We need the shaft that joins a lock's folding handle to the drive behind the door. Distances run from the base's collar, on which it rests.

- Base: bearing 15 mm, 7.1 long, behind the collar. In front, two opposite stops, 40° wide, radii 8.1 to 11.7, 2.6 high, must allow 90°. Recess radius 11.7.
- Handle: 5 mm pin, 9.9 in front. Pocket 13.8 wide there, roof 5.2 beyond the pin. The handle's flat heel, 0.5 behind the pin's axis, must land at 35° of lift.
- Spring on the pin: 5.5 long, 8.6 across; one leg presses 4 mm behind the axis.
- Behind the bearing: wave washer (0.7 gap), 0.5 shim, 12 mm E-clip. O-ring 12.5 x 1.5.
- Pinion: 10.1 mm square hole, 11.9 to 27.1 behind; its box ends at 27.6.
- Locking tongue: 3 mm thick, 8.1 square hole, M5 screw.

Twist 35 N m; splashing water; 100,000 yearly.

Fork, wings and two squares on one shaft would mean much milling in steel. Die-cast zinc gives them directly; the journal and its grooves are then turned, the pin's hole drilled and the end tapped M5. Nickel plate protects it.

The journal is 14.92 mm, and its groove squeezes the O-ring by a sixth. Two 50° wings of 11.4 mm radius leave exactly 90° between the stops.

The head is forked, with a 5.9 mm slot for the spring and a floor 4 mm behind the pin for its leg. A 35° slope at the back catches the handle's heel. Toward the handle the eyes have 4.2 mm of metal, because the twist pulls the pin that way in one of them.

The 10 mm square runs 2.7 mm past the gearbox, so the tongue stays clear. The 8 mm square is 2.7 mm long, shorter than the tongue, so the screw clamps the tongue. A core lightens the shaft but stops 2 mm short of the tapped hole, so no water passes through.

The model, in CadQuery:

```python
"""Spindle. Heights count from the base's back, 4.6 mm behind its collar; +z is to the front, and the folded handle lies toward -x."""

from math import acos, atan2, cos, hypot, radians, sin, tan
import cadquery as cq

WIDTH = 34
HEIGHT = 14
SPIGOT_H = 2
BEARING_D, BEARING_Z, COLLAR_Z = 15, -2.5, 4.6
HANDLE_TOP = 21.5
ROOF_Z = 19.7
PIN_D = 5
PIN_Z = 14.5
LIFT = 35
JOURNAL_D, JOURNAL_Z, LEAD_IN = BEARING_D - 0.08, -6.8, 20
FLANGE_R, FLANGE_Z, WING_R, WING = 7.8, 7.4, 11.4, 50
HEAD_W, HEAD_R, HEAD_TOE, HEAD_FOOT, FORK_W, FORK_Z = 13.6, 5, 7, 9.8, 5.9, 10.5
HEAD_BROW = 1.8  # more metal ahead of the pin, where the handle's torque pulls on the fork's eyes
GLAND_D = 12.5
GLAND_W = 2
GLAND_Z = -0.3
WAVE_GAP = 0.7
SHIM_T = 0.5
CLIP_D = 12
CLIP_T = 1.3
CLIP_Z = BEARING_Z - WAVE_GAP - SHIM_T - CLIP_T
DRIVE_SQUARE = 10
DRIVE_R = 2
CAM_SQUARE = 8
CAM_T = 3
CAM_Z = -28.7
BOX_H = 10.5
BAR_Z = -SPIGOT_H - BOX_H
PITCHES = {3: 0.5, 4: 0.7, 5: 0.8}
TAP_Z, TAP_D, TAP_DEPTH = CAM_Z + 0.3, 5, 11.5


def level(z):
    return cq.Workplane("XY", origin=(0, 0, z))


def polar(r, angle):
    return r * cos(radians(angle)), r * sin(radians(angle))


# forked head; the handle's heel lands on the slope behind it
heel, rise = HEAD_R + 0.2, PIN_Z - FLANGE_Z
lean = acos(HEAD_R / hypot(heel, rise)) - atan2(rise, heel)  # where the flanks run into the round top
flank_x, flank_z = HEAD_R * cos(lean), PIN_Z + HEAD_R * sin(lean)
mid = HEAD_R * sin(radians(45))
head = (
    cq.Workplane("XZ")
    .moveTo(-HEAD_TOE, FLANGE_Z)
    .lineTo(heel, FLANGE_Z)
    .lineTo(flank_x, flank_z)
    .threePointArc((mid, PIN_Z + mid), (0, PIN_Z + HEAD_R))
    .lineTo(-HEAD_BROW, PIN_Z + HEAD_R)
    .threePointArc((-HEAD_BROW - mid, PIN_Z + mid), (-HEAD_BROW - flank_x, flank_z))
    .close()
    .extrude(HEAD_W, both=True)
)
run = (PIN_Z - FLANGE_Z - (PIN_Z - HEIGHT) / cos(radians(LIFT))) / tan(radians(LIFT))
slope = (
    cq.Workplane("XZ")
    .polyline([(0, FLANGE_Z), (run, FLANGE_Z), (0, FLANGE_Z + run * tan(radians(LIFT)))])
    .close()
    .extrude(HEAD_W, both=True)
)
head = (
    head.union(slope)
    .intersect(level(FLANGE_Z).circle(HEAD_FOOT).extrude(HANDLE_TOP - FLANGE_Z, taper=1))
    .intersect(level(FLANGE_Z).rect(WIDTH, HEAD_W).extrude(HANDLE_TOP - FLANGE_Z, taper=1))
)
fork = (
    level(ROOF_Z)
    .rect(WIDTH, FORK_W + 0.3)
    .extrude(FORK_Z - ROOF_Z, taper=1)
    .edges("<Z")
    .fillet(0.4)
)
head = head.cut(fork)

# two wings meet the base's stops
flange = (
    level(FLANGE_Z)
    .moveTo(*polar(FLANGE_R, -WING / 2))
    .lineTo(*polar(WING_R, -WING / 2))
    .threePointArc((WING_R, 0), polar(WING_R, WING / 2))
    .lineTo(*polar(FLANGE_R, WING / 2))
    .threePointArc((0, FLANGE_R), polar(FLANGE_R, 180 - WING / 2))
    .lineTo(*polar(WING_R, 180 - WING / 2))
    .threePointArc((-WING_R, 0), polar(WING_R, 180 + WING / 2))
    .lineTo(*polar(FLANGE_R, 180 + WING / 2))
    .threePointArc((0, -FLANGE_R), polar(FLANGE_R, -WING / 2))
    .close()
    .extrude(COLLAR_Z - FLANGE_Z, taper=1)
)
spindle = head.union(flange)

for side, radius, z0, z1 in (
    (DRIVE_SQUARE, DRIVE_R, JOURNAL_Z, CAM_Z + CAM_T),
    (CAM_SQUARE, 1, CAM_Z + CAM_T, CAM_Z + 0.3),
):
    square = cq.Sketch().rect(side, side).vertices().fillet(radius)
    spindle = spindle.union(level(z0).placeSketch(square).extrude(z1 - z0, taper=0.5))

# journal, with its lead-in and the grooves for the clip and the gland
journal = (
    cq.Workplane("XZ")
    .polyline(
        [
            (0, JOURNAL_Z),
            (JOURNAL_D / 2 - tan(radians(LEAD_IN)), JOURNAL_Z),
            (JOURNAL_D / 2, JOURNAL_Z + 1),
            (JOURNAL_D / 2, CLIP_Z),
            (CLIP_D / 2, CLIP_Z),
            (CLIP_D / 2, CLIP_Z + CLIP_T + 0.05),
            (JOURNAL_D / 2, CLIP_Z + CLIP_T + 0.05),
            (JOURNAL_D / 2, GLAND_Z),
            (GLAND_D / 2, GLAND_Z),
            (GLAND_D / 2, GLAND_Z + GLAND_W),
            (JOURNAL_D / 2, GLAND_Z + GLAND_W),
            (JOURNAL_D / 2, COLLAR_Z),
            (0, COLLAR_Z),
        ]
    )
    .close()
    .revolve(360, (0, 0, 0), (0, 1, 0))
)
spindle = spindle.union(journal)

pin = cq.Workplane("XZ", origin=(0, 0, PIN_Z)).circle((PIN_D + 0.1) / 2).extrude(HEAD_W, both=True)

# a tapped hole, drilled two pitches deeper than its thread, with the drill's point
drill_d = TAP_D - PITCHES[TAP_D]
drill_depth = TAP_DEPTH + 2 * PITCHES[TAP_D]
tap = (
    cq.Workplane("XZ", origin=(0, 0, TAP_Z))
    .polyline(
        [
            (0, 0),
            (TAP_D / 2, 0),
            (TAP_D / 2, TAP_DEPTH),
            (drill_d / 2, TAP_DEPTH),
            (drill_d / 2, drill_depth),
            (0, drill_depth + 0.3 * drill_d),
        ]
    )
    .close()
    .revolve(360, (0, 0, 0), (0, 1, 0))
)

core = level(FORK_Z).circle(5 / 2).extrude(BAR_Z + 0.5 - FORK_Z, taper=1.5)  # cored out

result = spindle.cut(pin).cut(tap).cut(core)
```
